The electronics bay of our rack chiller needs a lid that comes off after two screws. Measure x from the unit's centreline, y back from the front panel's face and z from the underside. The lid rests at z 129 on two ledges of 2 mm sheet with edges at x 80 and 207. Each edge has a gate 7 mm deep from y 11 to 20. The front panel's back is at y 3. M4 threads lie in the rear face, y 559, at z 112, x 111 and 209; several bends separate them from the ledges. The neighbouring lid ends at x 71.25, the tray at x 220, and the rack space at z 132.5. A filler cap, 42 mm across, stands at x 160, y 506 and is turned by hand with the lid on. Foam under the lid seals round it. Yearly need: 600.

Two screws at the rear can hold the lid only if its front holds itself. A 12 mm lip is therefore folded down at the front, with a hook at each end that reaches 6 mm under a ledge. The hooks drop through the gates, and when the lid slides forward they sit 0.4 mm below the ledges.

At the rear, two tabs 16 mm wide fold down over the panel. Their holes are 5.2 mm for M4, because the errors of several bends add up between hole and thread.

The notch for the cap is 70 mm wide and starts at y 471. That leaves 14 mm for fingers at both sides and in front of the cap. It is open at the rear, and the flat sheet round it gives the foam a face to stick to.

I use 2 mm 5052-H32 aluminium, laser cut, bent and powder coated. All folds share one 2 mm radius.

The part in CadQuery (millimetres):

```python
"""Bay cover."""

import math

import cadquery as cq

FRONT = (0, -1, 0)
BACK = (0, 1, 0)
BOTH = (-1, 1)
WIDE = 5.2  # for M4 where a bend lies between the holes that meet
PANEL_T = 3
T, BEND_R = 2, 2  # sheet and inside radius
DEPTH = 559
TOP = 131
LEDGE_Z = TOP - T
LEDGE_X = 207
SEAM_X, SEAM_GAP, COVER_X = 72, 1.5, 217
RAIL = (56, 80)  # the ledge under the seam between the two lids
LIP = 12
HOOK = 6
TAB_W = 16
TAB_Z = 112
NOTCH_W, NOTCH_Y, NOTCH_R = 70, 471, 4
TANK_X = 160
TAB_X = (111, COVER_X - TAB_W / 2)


def block(xs, ys, zs):
    return cq.Workplane(origin=(xs[0], ys[0], zs[0])).box(
        xs[1] - xs[0], ys[1] - ys[0], zs[1] - zs[0], centered=False
    )


def flange(corner, inward, width, leg):
    """A flange folded down at a sheet's edge; corner is the middle of the fold's outside."""
    outside = BEND_R + T
    inner_mid = outside - BEND_R * math.sqrt(0.5)
    outer_mid = outside - outside * math.sqrt(0.5)
    # local x runs inward, local y runs down
    plane = cq.Plane(origin=corner, xDir=inward, normal=(-inward[1], 0, 0))
    return (
        cq.Workplane(plane)
        .moveTo(0, outside)
        .lineTo(0, leg)
        .lineTo(T, leg)
        .lineTo(T, outside)
        .threePointArc((inner_mid, inner_mid), (outside, T))
        .lineTo(outside, 0)
        .threePointArc((outer_mid, outer_mid), (0, outside))
        .close()
        .extrude(width / 2, both=True)
    )


front = PANEL_T + 1
outside = BEND_R + T
ledges = (RAIL[1], LEDGE_X)
middle, span = sum(ledges) / 2, ledges[1] - ledges[0]

lid = block((SEAM_X + SEAM_GAP / 2, COVER_X), (front + outside, DEPTH), (LEDGE_Z, TOP))
lid = lid.union(flange((middle, front, TOP), BACK, span - 4, LIP))
lid = lid.union(
    block((ledges[0] - HOOK, ledges[1] + HOOK), (front, front + T), (TOP - LIP, LEDGE_Z - T - 0.4))
)  # hooks

# tabs, with a relief on each side of the bend
sheet = cq.Workplane("XY", origin=(0, DEPTH + T, LEDGE_Z))
for x in TAB_X:
    lid = lid.cut(sheet.center(x, 0).rect(TAB_W, 2 * outside).extrude(T))
    lid = lid.cut(
        sheet.pushPoints([(x + s * (TAB_W + T) / 2, 0) for s in BOTH])
        .rect(T, 2 * outside + T)
        .extrude(T)
    )
    lid = lid.union(flange((x, DEPTH + T, TOP), FRONT, TAB_W, TOP - TAB_Z + 7))

lid = lid.cut(
    cq.Workplane("XZ", origin=(0, DEPTH + T, 0))
    .pushPoints([(x, TAB_Z) for x in TAB_X])
    .circle(WIDE / 2)
    .extrude(T)
)

notch = (
    cq.Workplane("XY", origin=(TANK_X, DEPTH, LEDGE_Z))
    .rect(NOTCH_W, 2 * (DEPTH - NOTCH_Y))
    .extrude(T)
    .edges("|Z")
    .fillet(NOTCH_R)
)
lid = lid.cut(notch)

result = lid
```
